Design the shaft of a turbomolecular pump, 400 a year, which turns at 33,000 rpm (550 Hz) in vacuum and must stay below its first bending frequency. Measured up from its lower end, it carries a bearing of 12 mm bore at 12 to 20, a bonded motor magnet of 16 mm bore and 28 mm outside at 53 to 93, a bearing of 17 mm bore at 144 to 154, a 4 mm collar, and an aluminium rotor whose 1:10 tapered bore would measure 16.465 mm at height 158 and ends at 183.

M10 x 1 nuts, 12 mm long, clamp against the lower bearing at 12 and the rotor at 183; the rotor needs 0.035 mm of interference, the motor gives up to 250 W, and each bearing must come off its own end with the magnet left in place.

Diameters fall toward both ends, so each bearing slides off its own way and neither has to pass the magnet. The shaft is 42CrMo4, turned from pre-hardened bar; both journals, the magnet's seat and the taper are then ground between centres, on one axis. Flat ends would give the grinder's centres no hold, so each end has a 60° centre hole, 2.5 mm in the pilot, 5.3 mm at the mouth and 5.5 mm deep. It stops 5 mm short of the thread's relief, which stays solid.

The journals are 12.002 and 17.002 mm, a light press for spindle bearings. The magnet's seat is 15.97 mm, which leaves room for adhesive. Between magnet and upper bearing the shaft is 22 mm thick, for stiffness and as a shoulder for both. I estimate the bending frequency near 1,250 Hz, still to be tested.

The taper starts at 16.5 mm and is 24 mm long. It ends 1 mm short of the nut's face, so the nut presses on the rotor and never on the shaft. The lower journal stops 0.5 mm short of its nut likewise. Reliefs 0.9 mm wide at the shoulders let the wheel run out and the bearings seat flat.

The part in OpenSCAD (millimetres):

```openscad
// Shaft. Each bearing comes off its own end, and leaves the magnet in place.

$fn = 96;

FIT = 0.03;
EDGE = 0.5;
TOP_BORE = 17;  // 7003
TOP_WIDE = 10;
BOTTOM_BORE = 12;  // 7001
BOTTOM_WIDE = 8;
JOURNAL_TIGHT = 0.002;
MAGNET_BORE = 16;
MAGNET_L = 40;
NUT_M = 10;
NUT_ROOT = 8.4;
THREAD_L = 10.5;
RELIEF = 2;
RUN_OUT = 0.9;
SHAFT_D = 22;
JOURNAL_Z = 12;
MAGNET_Z = 53;
TOP_Z = 144;
COLLAR_H = 4;
TAPER_D = 16.5;
TAPER_L = 24;
TAPER = 1 / 10;
CENTRE_D = 2.5;
CENTRE_MOUTH = 5.3;
CENTRE_L = 5.5;
COLLAR_Z = TOP_Z + TOP_WIDE;
TAPER_Z = COLLAR_Z + COLLAR_H;
SHAFT_L = TAPER_Z + TAPER_L + RELIEF + THREAD_L;
SEATS = [
    [BOTTOM_BORE + JOURNAL_TIGHT, THREAD_L + RELIEF, JOURNAL_Z + BOTTOM_WIDE],
    [MAGNET_BORE - FIT, JOURNAL_Z + BOTTOM_WIDE, MAGNET_Z + MAGNET_L],
    [TOP_BORE + JOURNAL_TIGHT, TOP_Z, TAPER_Z]
];  // ground: diameter, from, to
CONE = [[TAPER_D, TAPER_Z], [TAPER_D - TAPER * TAPER_L, TAPER_Z + TAPER_L]];
RUN_OUTS = [
    [BOTTOM_BORE - EDGE, JOURNAL_Z + BOTTOM_WIDE - RUN_OUT],
    [MAGNET_BORE - EDGE, MAGNET_Z + MAGNET_L - RUN_OUT],
    [TOP_BORE - EDGE, TOP_Z]
];
CENTRE = [
    [CENTRE_MOUTH, 0],
    [CENTRE_D, (CENTRE_MOUTH - CENTRE_D) / 2 / tan(30)],
    [CENTRE_D, CENTRE_L],
    [0, CENTRE_L]
];  // 60 degree centre hole in each end, for grinding: diameter, depth

// Half section through corners [diameter, height].
module section(corners) {
    polygon([for (c = corners) [c[0] / 2, c[1]]]);
}

// Half section of a ring.
module ring(outside, bore, high, z = 0) {
    translate([bore / 2, z])
        square([(outside - bore) / 2, high]);
}

tip = SHAFT_L - THREAD_L;
steps = [
    [NUT_ROOT, THREAD_L, THREAD_L + RELIEF],
    SEATS[0],
    SEATS[1],
    [SHAFT_D, MAGNET_Z + MAGNET_L, TOP_Z],
    SEATS[2]
];

module shaft() {
    rotate_extrude()
        difference() {
            section(concat(
                [for (k = [3:-1:0]) CENTRE[k]],
                [[NUT_M - 2 * EDGE, 0], [NUT_M, EDGE], [NUT_M, THREAD_L]],
                [for (s = steps) for (z = [s[1], s[2]]) [s[0], z]],
                CONE,
                [[NUT_ROOT, tip - RELIEF], [NUT_ROOT, tip], [NUT_M, tip],
                 [NUT_M, SHAFT_L - EDGE], [NUT_M - 2 * EDGE, SHAFT_L]],
                [for (c = CENTRE) [c[0], SHAFT_L - c[1]]]
            ));
            for (r = RUN_OUTS)
                ring(SHAFT_D + 2 * EDGE, r[0], RUN_OUT, r[1]);
        }
}

shaft();
```
